A drone's landing leg is a carbon tube, 14 mm outside, and this piece joins it to the underside of the body's 3 mm bottom plate. The datum is the point where the tube's axis meets that underside. The tube leans outward by 26° and its end stops 10.3 mm short of the datum, measured along the axis. Round the datum the plate has four 3.4 mm holes, 13 mm apart in the direction of the lean and 34 mm apart across it, with screws coming from above. In a hard landing the skid pushes up with 250 N, 95 mm outward of the datum. Stations must be able to change a tube with a hand key. The joint is often wet with sea water; 600 are needed a year.

Lifting at the skid tries to prise the foot off the plate. About its outer edge that is 250 x 80 = 20 N m, and the two inner screws, some 20 mm away, share about 1,000 N. M3 screws with 5 mm of thread engaged bear that in 6061, so I mill the socket from it. It is anodised in the bore too, because carbon and wet aluminium make a corroding pair.

The top is cut at 26° to lie flat on the plate. The foot is 44 mm long across the lean, to spread the load over the sheet. It is deep enough for the threads to end blind, with about 1 mm of metal left under the drill at the thinnest place.

Below it a round boss with walls of about 2 mm takes 27.7 mm of the tube in a 14.1 mm bore. A 1 mm saw cut through a lug on the inner side, drawn shut by one M3 screw, makes it a clamp, so one key frees the tube's end. A 40 mm saw that cuts as deep has its axis within 5.5 mm of the lug, and an arbor thicker than 11 mm hits it. So the cut is for a 63 mm saw with its axis 34.5 mm inward of the tube's and level with the boss's mouth, which leaves 17 mm beside the lug for a collar 32 mm across.

CAD program (FreeCAD, mm):

```python
"""Leg socket. The origin is the datum; z runs up the tube, 26 degrees off square to the plate, and x points outward."""

import math
import FreeCAD as App
import Part
from FreeCAD import Vector

ARM_Z = 222
QUADRANTS = ((1, 1), (-1, 1), (-1, -1), (1, -1))
CLEAR = {2.5: 2.9, 3: 3.4}
CORE = {2.5: 2.05, 3: 2.5, 10: 9}
TAP_DEPTH, DRILL_DEPTH = 7.5, 9.5
LEAD_IN = 0.4
CLAMP_PLAY = 0.1
SLIT, SAW_D = 1, 63
THICK_SHEET = 3
FRAME_GAP = 28
FLOOR_Z = ARM_Z - FRAME_GAP / 2
LOWER_Z = FLOOR_Z - THICK_SHEET
LUG_W = 10
LUG_BLEND = 3.2
SPLAY = 26
LEG_D = 14
LEG_L = 200
FOOT_D = 22
SKID_Z = FOOT_D / 2
LEG_SPAN = (LOWER_Z - SKID_Z) / math.cos(math.radians(SPLAY))
LEG_BASE, LEG_SHOULDER, LEG_MOUTH, LEG_BOSS_R = (26, 44), -13, -38, 9  # the foot's length spreads a landing over the plate
LEG_HOLES = [(sx * 6.5, sy * 17) for sx, sy in QUADRANTS]
LEG_LUG, LEG_LUG_TO, LEG_PINCH, LEG_SAW = 17.5, -27, (-13.5, -33), (-34.5, LEG_MOUTH)  # the saw's 32 mm collar passes the lug
TEE_STOP = 5.5
LEG_TOP = TEE_STOP + LEG_L - LEG_SPAN
Y_AXIS = Vector(0, 1, 0)


def blind_thread(d):
    """A tapped hole from z = 0 down, with its tap drill below."""
    thread = Part.makeCylinder(d / 2, TAP_DEPTH, Vector(0, 0, -TAP_DEPTH))
    drill = Part.makeCylinder(CORE[d] / 2, DRILL_DEPTH, Vector(0, 0, -DRILL_DEPTH))
    return thread.fuse(drill).removeSplitter()


def leg_profile():
    """The socket from the front: its top is cut to lie flat on the plate."""
    half, rise = LEG_BASE[0] / 2, LEG_BASE[0] / 2 * math.tan(math.radians(SPLAY))
    points = [(half, -rise), (-half, rise), (-half, LEG_SHOULDER), (-LEG_LUG, LEG_LUG_TO), (-LEG_LUG, LEG_MOUTH), (half, LEG_MOUTH)]
    outline = Part.makePolygon([Vector(x, -LEG_BASE[1], z) for x, z in points + points[:1]])
    profile = Part.Face(outline).extrude(Vector(0, 2 * LEG_BASE[1], 0))
    shoulder = [e for e in profile.Edges if e.BoundBox.YLength > 1 and abs(e.CenterOfMass.z - LEG_SHOULDER) < 0.01]
    profile = profile.makeFillet(8, shoulder)
    top = [e for e in profile.Edges if e.BoundBox.YLength > 1 and e.CenterOfMass.z > LEG_SHOULDER / 2]
    return profile.makeFillet(0.5, top)


def leg_boss():
    height = LEG_SHOULDER - LEG_MOUTH
    boss = Part.makeCylinder(LEG_BOSS_R, height, Vector(0, 0, LEG_MOUTH))
    lug = Part.makeBox(LEG_LUG, LUG_W, height, Vector(-LEG_LUG, -LUG_W / 2, LEG_MOUTH))
    boss = boss.fuse(lug).removeSplitter()
    corners = [e for e in boss.Edges if e.BoundBox.ZLength > 1 and -LEG_BOSS_R < e.CenterOfMass.x < 0]
    return boss.makeFillet(LUG_BLEND, corners)


socket = Part.makeBox(2 * LEG_LUG, LEG_BASE[1], -2 * LEG_SHOULDER, Vector(-LEG_LUG, -LEG_BASE[1] / 2, LEG_SHOULDER))
socket = socket.fuse(leg_boss()).removeSplitter()
socket = socket.common(leg_profile()).removeSplitter()

# tube bore, with a 45 degree lead-in at the mouth
mouth = Vector(0, 0, LEG_MOUTH)
lead_r = LEG_D / 2 + LEAD_IN
bore = Part.makeCylinder(LEG_D / 2 + CLAMP_PLAY / 2, LEG_TOP - LEG_MOUTH, mouth)
socket = socket.cut(bore.fuse(Part.makeCone(lead_r, 0, lead_r, mouth)))

# clamp slit
socket = socket.cut(Part.makeCylinder(SAW_D / 2, SLIT, Vector(LEG_SAW[0], -SLIT / 2, LEG_SAW[1]), Y_AXIS))

# pinch screw: thread right through, clearance on the +y side of the slit
socket = socket.cut(Part.makeCylinder(3 / 2, 2 * LUG_W, Vector(LEG_PINCH[0], -LUG_W, LEG_PINCH[1]), Y_AXIS))
socket = socket.cut(Part.makeCylinder(CLEAR[3] / 2, LUG_W, Vector(LEG_PINCH[0], 0, LEG_PINCH[1]), Y_AXIS))

# plate screws, square to the plate
tilt = App.Rotation(Y_AXIS, SPLAY)
for x, y in LEG_HOLES:
    place = App.Placement(tilt.multVec(Vector(x, y, 0)), tilt)
    socket = socket.cut(blind_thread(3).transformed(place.toMatrix()))

result = socket.removeSplitter()
Part.show(result)
```
